A short connecting piece is needed between a swinging crank and the sliding gate of a salt spreader.

- Its two pins are 99.6 mm apart, parallel, each with an 8 mm shoulder 3 mm long. It must turn freely on both.
- The crank's face and the gate's lug face each other across a 3 mm gap, and the piece works in that gap.
- The crank's pin swings through 30° while the gate slides 40 mm.
- It pulls the gate shut and pushes it open, with up to 200 N if the gate jams.
- Brine and salt dust fall on it.
- 20,000 a year.

With a 3 mm gap and 3 mm shoulders, the piece has to be flat and a little thinner than both. Sheet of 2.5 mm leaves 0.5 mm of side play, so it stays free with some salt on it.

Opening the gate pushes on the link, so buckling is the case to check. A strip 18 mm wide and 2.5 mm thick over 99.6 mm buckles at about 4.9 kN, against 200 N. Pressure on the pins is only 10 MPa. Plain S235 will do.

The outline is a strip with full round ends, stamped in one hit. Its 8.2 mm holes run on the 8 mm shoulders and have 4.9 mm of metal at each side, about twice the sheet's thickness, so the punch does not distort the edge. The same shape at both ends means it can be fitted either way round. Zinc of 25 µm protects it.

The part in FreeCAD (millimetres):

```python
"""Gate link."""

from math import asin, cos, degrees, dist, radians, sin, tan
import FreeCAD as App
import Part
from FreeCAD import Vector

TUBE_D = 25.4
BEND_R = 60
TUBE_R = TUBE_D / 2
CRADLE_Z = 350
LEG_ANGLE = 30
UPPER_Z = 305
CRADLE_REAR = CRADLE_Z * tan(radians(LEG_ANGLE))
LEG_BEND = (CRADLE_REAR - BEND_R / tan(radians(45 - LEG_ANGLE / 2)), CRADLE_Z - BEND_R)  # its centre
UPPER_R = BEND_R - 0.5  # the frame's upper cross tube lies 0.5 inside the centreline of the leg's bend
UPPER_ANGLE = degrees(asin((UPPER_Z - LEG_BEND[1]) / UPPER_R))
UPPER_Y = LEG_BEND[0] + UPPER_R * cos(radians(UPPER_ANGLE))
STAND_D = 27
SADDLE_T = 5
STAND_Y = UPPER_Y + STAND_D + SADDLE_T
PIVOT_HOLE = 8.2
BELL_Z = 345
LINK_ARM = 82
LINK_ARM_ANGLE = -94
LINK_T = 2.5
LINK_W = 18
LEDGE_H = 105
FLOOR_Z = CRADLE_Z + TUBE_R - LEDGE_H
SLIDE_T = 2
SLIDE_PLAY = 0.4
LUG_Y = 94
LUG_HOLE_H = 13
TRACK_H = SLIDE_T + SLIDE_PLAY
SLIDE_Z = FLOOR_Z - TRACK_H


def ahead(point, length, angle):
    """A (y, z) place, so far from point toward the front, rising at angle."""
    return point[0] - length * cos(radians(angle)), point[1] + length * sin(radians(angle))


LUG = (LUG_Y, SLIDE_Z + LUG_HOLE_H)
BELL = (STAND_Y, BELL_Z)
LINK_EYE = ahead(BELL, LINK_ARM, LINK_ARM_ANGLE)
LINK_L = dist(LINK_EYE, LUG)

r = LINK_W / 2
outline = Part.Wire([
    Part.LineSegment(Vector(0, -r, 0), Vector(LINK_L, -r, 0)).toShape(),
    Part.Arc(Vector(LINK_L, -r, 0), Vector(LINK_L + r, 0, 0), Vector(LINK_L, r, 0)).toShape(),
    Part.LineSegment(Vector(LINK_L, r, 0), Vector(0, r, 0)).toShape(),
    Part.Arc(Vector(0, r, 0), Vector(-r, 0, 0), Vector(0, -r, 0)).toShape(),
])
link = Part.Face(outline).extrude(Vector(0, 0, LINK_T))
for x in (0, LINK_L):
    link = link.cut(Part.makeCylinder(PIVOT_HOLE / 2, LINK_T + 2, Vector(x, 0, -1)))

result = link
Part.show(result)
```
